This is the drive-side wall of a chip conveyor's level intake, which lies in a coolant tray. Measured from the centre of the casing's lower bend, the underside is 277 mm below, the top 175 mm below, and the 20 mm tail axle, pushed in from outside, sits 1,420.6 mm along and 211 mm below. The wall ends at one end on the radial joint 60° round the bend, at the other in a 66 mm radius about the axle, reached by a 14° ramp from 1,292 mm along. A skirt stands 30 mm inside the wall, and the chain between them must be covered. The return rollers reach up to 240.5 mm below the datum, and the carrying track's underside is 217.7 mm below it. Between them 60 l/min of coolant must leave, without chips. In a jam that loads both chains alike, a chain hold-down on the bend lifts with 3.2 kN. 300 are needed a year.

A long flat wall with a few holes suits laser cutting and one brake fold, with no tooling at 300 a year. I use 3 mm S235, which welds readily to tracks and pans.

The top edge folds inward to reach the skirt at 30 mm. That covers the chain and stiffens the long edge. The fold stops 3 mm short of bend and ramp, with a small relief at each end, because the edge there changes direction.

Coolant leaves by 40 slots of 40 × 3 mm in two rows, 223 to 233 mm below the datum, so neither the return rollers nor the carrying track covers them. Narrow slots hold back most chips. Their 4,720 mm² pass about 75 l/min at 10 mm head (0.6 × area × 0.44 m/s). The wall stays closed below them, so fines settle on the pan.

The axle hole is 20.5 mm, which lets the axle pass after welding and painting.

CAD program (CadQuery, mm):

```python
"""Intake wall far. Coolant leaves above the return run, whose cleats sweep the settled chips along the closed pan and round the tail."""

import cadquery as cq
from math import cos, radians, sin

WALL = 3
WIDTH, DEPTH, INCLINE = 254, 102, 60
INTAKE_Z, HEAD_FLOOR = 104, 737  # undersides of the two level runs
CURVE_R = 175  # inside radius of the neck (upper curve) and the knee (lower curve)
NECK_X, TAIL_X, TAIL_R, RAMP = 403, 2450, 66, 14
OPENING = 182  # between the lips, which hang down inside the belt's wings
DRAIN, DRAIN_PITCH, DRAIN_COUNT, DRAIN_H = (40, 3), (60, 7), (20, 2), 49  # coolant slots in the far wall, between the two runs
AXLE_HOLE = 20.5
HALF = WIDTH / 2
INSIDE = HALF - WALL
RISER_Y = OPENING / 2 + WALL
SHOULDER_W = INSIDE - RISER_Y
OUTER_R = CURVE_R + DEPTH
INTAKE_TOP = INTAKE_Z + DEPTH
INCLINE_L = (HEAD_FLOOR - INTAKE_Z - (CURVE_R + OUTER_R) * (1 - cos(radians(INCLINE)))) / sin(radians(INCLINE))
KNEE = (NECK_X + (CURVE_R + OUTER_R) * sin(radians(INCLINE)) + INCLINE_L * cos(radians(INCLINE)), INTAKE_Z + OUTER_R)
TAIL = (TAIL_X, INTAKE_Z + TAIL_R)
INTAKE_L = TAIL_X - KNEE[0]
DRAIN_AT = (TAIL_X - INTAKE_L / 2, INTAKE_Z + DRAIN_H)
RAMP_L = (TAIL_R * (1 + cos(radians(RAMP))) - DEPTH) / sin(radians(RAMP))
RAMP_X = TAIL_X - TAIL_R * sin(radians(RAMP)) - RAMP_L * cos(radians(RAMP))


def toward(point, heading, length):
    return point[0] + length * cos(radians(heading)), point[1] + length * sin(radians(heading))


def elevation(origin=(0, 0), y=0):
    """A plane for sketching in the machine's x and z, for a piece whose own origin lies there. It faces -y."""
    return cq.Workplane("XZ", origin=(-origin[0], y, -origin[1]))


def shoulder_section(x, top):
    """The top edge of a far wall, folded inward over the chain."""
    bend = (-2 * WALL, top - 2 * WALL)
    edge = -(SHOULDER_W + WALL)
    return (
        cq.Workplane("YZ", origin=(x, 0, 0))
        .moveTo(0, top - 2 * WALL)
        .threePointArc(toward(bend, 45, 2 * WALL), (-2 * WALL, top))
        .lineTo(edge, top)
        .lineTo(edge, top - WALL)
        .lineTo(-2 * WALL, top - WALL)
        .threePointArc(toward(bend, 45, WALL), (-WALL, top - 2 * WALL))
        .close()
    )


SEAM = 90 - INCLINE  # heading from the neck's centre to its seam; the knee's seam lies opposite


def intake_wall():
    fold = INTAKE_TOP - 2 * WALL
    relief = fold - WALL / 2  # bend reliefs
    plate = (
        elevation(KNEE)
        .polyline([(KNEE[0], INTAKE_TOP), (KNEE[0], relief), (KNEE[0] + WALL, relief), (KNEE[0] + WALL, fold), (RAMP_X - WALL, fold),
                   (RAMP_X - WALL, relief), (RAMP_X, relief), (RAMP_X, INTAKE_TOP), toward(TAIL, 90 + RAMP, TAIL_R)])
        .threePointArc(toward(TAIL, RAMP / 2, TAIL_R), (TAIL_X, INTAKE_Z))
        .lineTo(KNEE[0], INTAKE_Z)
        .threePointArc(toward(KNEE, 180 + SEAM + INCLINE / 2, OUTER_R), toward(KNEE, SEAM, -OUTER_R))
        .lineTo(*toward(KNEE, SEAM, -CURVE_R))
        .threePointArc(toward(KNEE, 180 + SEAM + INCLINE / 2, CURVE_R), (KNEE[0], INTAKE_TOP))
        .close()
        .extrude(WALL)
    )
    shoulder = shoulder_section(WALL, -CURVE_R).extrude(RAMP_X - KNEE[0] - 2 * WALL)
    return plate.union(shoulder)


drains = elevation(KNEE).center(*DRAIN_AT).rarray(*DRAIN_PITCH, *DRAIN_COUNT).slot2D(*DRAIN).extrude(WALL)
axle_hole = elevation(KNEE).moveTo(*TAIL).circle(AXLE_HOLE / 2).extrude(WALL)  # the tail axle goes in from this side

result = intake_wall().cut(drains).cut(axle_hole)
```
